- Closes the wiring room in the underside of a moving coil holder. Joints inside carry a motor's phases from a 48 V bus.
- Datum: x from the holder's middle, y from the motor yoke's front face.
- Holder: underside 70 mm long, front edge at y -37, M2.5 threads 5.2 mm deep at x ±32, y -25.
- Opening: x ±29, y -34 to -14.
- Behind it, washers 7 mm across sit on the same plane at y -9.5. They hold the coil and must stay reachable with the cover on.
- About 15 mm of air below. Bumpers stop the holder at its ends, so nothing may stick out there.
- Opened only for repair; 300 a year.

The washers' front edges are at y -13 and the opening ends at y -14, which leaves 1 mm to end in. I put the rear edge at y -13.3: 0.7 mm of overlap on the opening and 0.3 mm to the washers. The coil's screws can then be tightened without disturbing the cover's own two. To take the coil off, the cover comes off first.

The other three edges are flush with the holder, with 1 mm corners, so the bumpers meet no lip.

A flat blank of 1.9 mm 5052-H32 is stiff enough over a 20 mm opening and gives the M2.5 x 6 screws 4.1 mm of thread. It is laser cut, tumbled to take the burr off, and anodised black. There is no seal, since the stage works in clean indoor air.

The model, in CadQuery:

```python
"""Holder cover."""

import cadquery as cq

CLEAR = {2: 2.4, 2.5: 2.9, 3: 3.4, 4: 4.5}


def row(count, pitch, middle=0):
    return [middle + (k - (count - 1) / 2) * pitch for k in range(count)]


HOLDER_L = 70
HOLDER_FRONT = -37
COVER_T, COVER_R, COVER_REAR = 1.9, 1, -13.3  # it closes the wiring room only
COVER_SCREWS = [(x, -25) for x in row(2, 64)]

cover = (
    cq.Workplane("XY")
    .center(0, (HOLDER_FRONT + COVER_REAR) / 2)
    .rect(HOLDER_L, COVER_REAR - HOLDER_FRONT)
    .extrude(COVER_T)
    .edges("|Z")
    .fillet(COVER_R)
)

screw_holes = (
    cq.Workplane("XY")
    .pushPoints(COVER_SCREWS)
    .circle(CLEAR[2.5] / 2)
    .extrude(COVER_T)
)

result = cover.cut(screw_holes)
```
